Under a die sprayer's head, an infrared sensor reads the die's temperature just before spraying, and it needs a mount: 60 a year. The sensor is an M12 × 1 barrel with 28 mm of thread and looks level and forward, while the head's flat underside offers two M4 threads 36 mm apart, 10 mm behind its front face, that run upward behind a 3 mm floor sheet and are 10 mm deep. Water-based release agent runs over the part all day, and its only load is the sensor's weight and the shake of a tool that stops from 1 m/s.

Sensor and screws cross at right angles, so the simplest mount is a solid block drilled both ways. I saw it from 6061 flat bar, 52 × 20 × 30 mm; aluminium doesn't rust in the agent and needs no bending or welding.

The M12 × 1 thread runs from front to back at half height. Its 20 mm length guides the barrel, but doesn't keep it from shaking loose; with the sensor's face set 1 mm back, 9 mm of its thread stay free behind, and a 6 mm thick M12 × 1 nut must be tightened there against the block. Two 4.5 mm holes go straight up, 18 mm either side of the sensor, with nearly 10 mm of metal between hole and thread.

M4 × 40 screws pass the 30 mm block and the 3 mm floor and hold in 7 mm of thread. The block's front lies flush with the head's face, so the head doesn't shade the sensor's view.

CAD program (CadQuery, mm):

```python
"""Pyrometer holder."""

import cadquery as cq

CLEAR = {3: 3.4, 4: 4.5, 5: 5.5, 6: 6.6, 8: 9, 10: 11, 12: 13.5, 16: 18}
PYROMETER_W, PYROMETER_D, PYROMETER_H = 52, 20, 30
PYROMETER_SCREWS = [(-18, 10), (18, 10)]

holder = (
    cq.Workplane("XY")
    .box(PYROMETER_W, PYROMETER_D, PYROMETER_H, centered=(True, False, False))
    .translate((0, 0, -PYROMETER_H))
)

screw_holes = (
    cq.Workplane("XY")
    .pushPoints(PYROMETER_SCREWS)
    .circle(CLEAR[4] / 2)
    .extrude(-PYROMETER_H)
)

pyrometer_hole = (
    cq.Workplane("XZ")
    .center(0, -PYROMETER_H / 2)
    .circle(12 / 2)  # M12 x 1
    .extrude(-PYROMETER_D)
)

result = holder.cut(screw_holes).cut(pyrometer_hole)
```
